Between the curved end cover of a driverless carrier and its lifting platform, a crescent-shaped opening has to be closed, and the end cover's top tied to the frame; x runs forward and y across from the vehicle's middle. The closing piece rests 310.5 mm above the floor on two frame posts at (517, ±251) and two blocks inside the end cover at (534, ±147), all with M4 threads. The platform's skirt, with its end at x = 503, sides at y = ±316 and corners cut off by 23 mm at 45°, moves up and down past it and needs 4 mm of air; the end cover's inside there has a radius of 797.6 mm about x = -222. Its side walls, 4 mm thick, start at x = 489.5 with their outer faces at y = ±349.8, and close in by 7° toward the end. At the sheet's height the frame's two top rails, from y = ±320 to ±340, end at x = 483. It bears a hand's weight, and 400 are needed a year.

All four supports are level, so a flat 1.5 mm sheet of DC01 is enough, cut by laser and powder coated, with no fold.

Its inner edge copies the skirt's outline at 4 mm, including the 45° corners, so the gap is even and too narrow for a finger. The outer edge is an arc of 795 mm radius, about 2.5 mm inside the end cover, which lets the sheet slide in level from the open back without forcing the plastic. It can't drop in from above, as the end cover leans inward and its inside radius is only 794.9 mm at the top edge. In the middle the crescent is 66 mm wide.

Four 5 mm holes take M4 screws from above. The two on the blocks join the sheet to the end cover on the bench. The two on the posts are then all that ties the cover's top to the frame, and undoing them frees it. The half millimetre of play at each screw takes up the scatter of the formed plastic.

The model, in CadQuery:

```python
"""Top cover. It closes the crescent between the end cover (the nose, in the names below) and the platform's skirt, and ties the end cover's top to the frame.
Z = 0 is its underside, 310.5 above the floor."""

import math
import cadquery as cq


def tan(angle):
    return math.tan(math.radians(angle))


def polar(radius, angle):
    return radius * math.cos(math.radians(angle)), radius * math.sin(math.radians(angle))


def mirrored(half):
    """A closed outline from its half at +Y, which runs from the middle outward and back."""
    return [*half, *((x, -y) for x, y in reversed(half) if y)]


HALF_LENGTH = 675
HALF_WIDTH = 350
SIDE_END = 488  # the flat sides end here
SKIN = 1.5  # doors, panels, skirt and top covers
JACK_X = 460
COVER_POST_AT = (57, 251)
DECK_L = 1006
DECK_W = 632
DECK_CORNER = 23
SKIRT_GAP = 4
NOSE_X, NOSE_R, NOSE_WALL = 628, 850, 4
NOSE_AXIS = NOSE_X - NOSE_R
WING_ANGLE = 7
UPPER_LUG_AT = (770, 11)
COVER_R, COVER_TIP_X = 795, 484.5


def both_sides(spots):
    return [(x, side * y) for side in (1, -1) for x, y in spots]


def on_nose(radius, angle):
    x, y = polar(radius, angle)
    return NOSE_AXIS + x, y


def wing_y(x):
    return HALF_WIDTH - (x - SIDE_END) * tan(WING_ANGLE)


COVER_SCREWS = both_sides([(JACK_X + COVER_POST_AT[0], COVER_POST_AT[1])])

x = DECK_L / 2 + SKIRT_GAP
y = DECK_W / 2 - DECK_CORNER + SKIRT_GAP * tan(22.5)
half = [(x, 0), (x, y), (COVER_TIP_X, y + x - COVER_TIP_X), *((x, wing_y(x) - 3 * NOSE_WALL) for x in (COVER_TIP_X, HALF_LENGTH))]
disc = cq.Workplane("XY").moveTo(NOSE_AXIS, 0).circle(COVER_R).extrude(SKIN)
cover = (
    cq.Workplane("XY")
    .polyline(mirrored(half))
    .close()
    .extrude(SKIN)
    .intersect(disc)
    .faces(">Z")
    .workplane(origin=(0, 0, 0))
    .pushPoints(COVER_SCREWS + both_sides([on_nose(*UPPER_LUG_AT)]))
    .hole(5)
)

result = cover
```
